- Frees a pluggable module from its cage when a soft tab is pulled 2 mm.
- Datum: latch shoulder, mid-width, housing underside; x toward the nose, z up, in mm.
- Cage flaps, 3.5 N each, stand on the shoulder; lift them flush with the sides, y ±9.175.
- Side recesses, z 1.25 to 7.55: floor y ±7.725 up to x 5.2 and beyond x 30; ±8.625 from x 9.5 to 28. Notches run back to x −2.3 at z 3.15 to 5.65.
- Slots under the recesses: x 0.5 to 5.1, down to z 0.6, outer lip y ±8.275.
- Home stop: x 41.7, z −0.3 to 1. Pull stops: x 35.9, y ±6.9 to ±8.4, 30 N together.
- Return springs, bore 1.1, press at x 33.9, y ±5.2, z 0.6.
- The tab is moulded on from x 37.
- 100,000 a year.

One piece of strip can do all of this: two arms in the recesses, joined by a bridge that rests on the home stop. It is 0.4 mm stainless 304 from a progressive die, with the arms folded up last and inside bend radii of 0.4 mm.

Each arm dips 0.9 mm inward at the shoulder to make room for the flap. Its end, 2.1 mm high, waits in the notch and climbs a 39° slope to a crest flush with the side. The tip turns in again. An ear below the dip runs behind the slot's lip, so the arm can't spring out.

Two lugs fold inward to meet the pull stops. Each has a 0.8 mm prong that enters the spring's bore. The lug's root is the critical place, at an estimated 440 MPa under 30 N. Annealed strip would yield, so it is ordered half-hard and the first pieces are pull-tested.

Two 1.4 mm holes in each arm anchor the tab.

The model, in CadQuery:

```python
"""Slider. The latch shoulder, the brief's datum, is at x = 33.8 here; y and z are as in the brief."""

import math

import cadquery as cq

WIDTH, HEIGHT = 18.35, 8.5
HALF = WIDTH / 2
HARD_STOP = 4.2
SHOULDER = HARD_STOP + 29.6
PLAY = 0.1
STRIP, BEND_R, OUTLINE_R, STROKE = 0.4, 0.4, 0.2, 2
ARM_Z, DIP = (1.4, 7.4), 0.9
ARM_MID = sum(ARM_Z) / 2
ARM_Y = HALF - PLAY / 2 - STRIP / 2
DIP_Y = ARM_Y - DIP
CAM_Y = ARM_Y + 0.11  # the bend rounds this apex off flush with the sides
CAM_X, CAM_W, CAM_ANGLE, CAM_TURN_IN, CAM_FOOT = 31.7, 2.1, 39, 0.2, SHOULDER - 0.05
ARM_X = (SHOULDER + 0.3, 80.3)
RAMP_X, JOGGLE_X = (37, 41.3), (62.3, 64.2)
ARM_PATH = [
    (CAM_X + PLAY, CAM_Y - CAM_TURN_IN),
    (CAM_FOOT - (CAM_Y - DIP_Y) / math.tan(math.radians(CAM_ANGLE)), CAM_Y),
    (CAM_FOOT, DIP_Y),
    (RAMP_X[0], DIP_Y),
    (RAMP_X[1], ARM_Y),
    (JOGGLE_X[0], ARM_Y),
    (JOGGLE_X[1], DIP_Y),
    (ARM_X[1], DIP_Y),
]
EAR_X = (34.6, 36.6)
EAR_Z = 0.7
KEY_D, KEY_X, KEY_Z = 1.4, 73.5, (3, 5.8)  # holes that anchor the tab
LUG_X, PRONG_L, PRONG_W = (65.5, 67.7), 1, 0.8
SPRING_D = 1.6
SPRING_L = 7
SPRING_Y, SPRING_Z = (-5.2, 5.2), 0.6
SPRING_END = LUG_X[1] + SPRING_L
POCKET = SPRING_D + 2 * PLAY
STOP_X = LUG_X[1] + STROKE
CHIN_X = (STOP_X + 3 * PLAY, SPRING_END + 0.8)
BRIDGE_X = (CHIN_X[1], ARM_X[1])
FOLD_R = BEND_R + STRIP / 2
FOLD_Y, FOLD_Z = DIP_Y - FOLD_R, SPRING_Z + FOLD_R


def about(middle, size):
    return middle - size / 2, middle + size / 2


def strip_plan(path):
    """The bent strip from above: out along one side of the path and back along the other."""
    points = [cq.Vector(x, y) for x, y in path]
    plan = cq.Workplane("XY")
    for route in (points, points[::-1]):
        runs = [(b - a).normalized() for a, b in zip(route, route[1:])]
        sides = [cq.Vector(run.y, -run.x) * (STRIP / 2) for run in runs]
        start = route[0] + sides[0]
        plan = plan.moveTo(start.x, start.y) if route is points else plan.lineTo(start.x, start.y)
        for i, corner in enumerate(route[1:-1]):
            inward = (runs[i + 1] - runs[i]).normalized()
            half_turn = runs[i].getAngle(runs[i + 1]) / 2
            reach = FOLD_R * math.tan(half_turn)
            center = corner + inward * (FOLD_R / math.cos(half_turn))
            radius = FOLD_R - math.copysign(STRIP / 2, inward.dot(sides[i]))
            bend = corner - runs[i] * reach + sides[i]
            middle = center - inward * radius
            end = corner + runs[i + 1] * reach + sides[i + 1]
            plan = plan.lineTo(bend.x, bend.y).threePointArc((middle.x, middle.y), (end.x, end.y))
        stop = route[-1] + sides[-1]
        plan = plan.lineTo(stop.x, stop.y)
    return plan.close()


def arm_outline():
    """One arm from the side: cam tip, blade, ear, and the legs to the lug and the bridge."""
    cam_z = about(ARM_MID, CAM_W)
    side = (
        cq.Workplane("XZ")
        .polyline([
            (CAM_X, cam_z[0]), (ARM_X[0], cam_z[0]), (ARM_X[0], ARM_Z[0]),
            (EAR_X[0], ARM_Z[0]), (EAR_X[0], EAR_Z), (EAR_X[1], EAR_Z), (EAR_X[1], ARM_Z[0]),
            (LUG_X[0], ARM_Z[0]), (LUG_X[0], 0), (LUG_X[1], 0), (LUG_X[1], ARM_Z[0]),
            (BRIDGE_X[0], ARM_Z[0]), (BRIDGE_X[0], 0), (BRIDGE_X[1], 0), (BRIDGE_X[1], ARM_MID),
            (BRIDGE_X[0], ARM_MID), (BRIDGE_X[0], ARM_Z[1]),
            (ARM_X[0], ARM_Z[1]), (ARM_X[0], cam_z[1]), (CAM_X, cam_z[1]),
        ])
        .close()
        .extrude(WIDTH, both=True)
        .edges("|Y")
        .fillet(OUTLINE_R)
    )
    keys = (
        cq.Workplane("XZ")
        .pushPoints([(KEY_X, z) for z in KEY_Z])
        .circle(KEY_D / 2)
        .extrude(WIDTH, both=True)
    )
    return side.cut(keys)


arm = strip_plan(ARM_PATH).extrude(HEIGHT).intersect(arm_outline())

# The legs fold inward into the bridge and a lug with a prong for the spring
arm = arm.cut(
    cq.Workplane("XY")
    .box(ARM_X[1] - JOGGLE_X[1], WIDTH, FOLD_Z, centered=(False, True, False))
    .translate((JOGGLE_X[1], 0, 0))
)
for xs in (LUG_X, BRIDGE_X):
    fold = (
        cq.Workplane("XY", origin=(0, FOLD_Y, FOLD_Z))
        .moveTo(sum(xs) / 2, FOLD_R)
        .rect(xs[1] - xs[0], STRIP)
        .revolve(90, (0, 0, 0), (-1, 0, 0))
    )
    arm = arm.union(fold)

tip, prong = SPRING_Y[1] - POCKET / 2, about(SPRING_Y[1], PRONG_W)
lug = (
    cq.Workplane("XY", origin=(0, 0, SPRING_Z - STRIP / 2))
    .polyline([
        (LUG_X[0], FOLD_Y), (LUG_X[0], tip), (LUG_X[1], tip), (LUG_X[1], prong[0]),
        (LUG_X[1] + PRONG_L, prong[0]), (LUG_X[1] + PRONG_L, prong[1]),
        (LUG_X[1], prong[1]), (LUG_X[1], FOLD_Y),
    ])
    .close()
    .extrude(STRIP)
    .edges("|Z and (not >Y)")
    .fillet(OUTLINE_R)
)
bridge = (
    cq.Workplane("XY")
    .box(BRIDGE_X[1] - BRIDGE_X[0], 2 * FOLD_Y, STRIP)
    .translate((sum(BRIDGE_X) / 2, 0, SPRING_Z))
)

result = arm.union(lug).union(bridge).mirror("XZ", union=True)
```
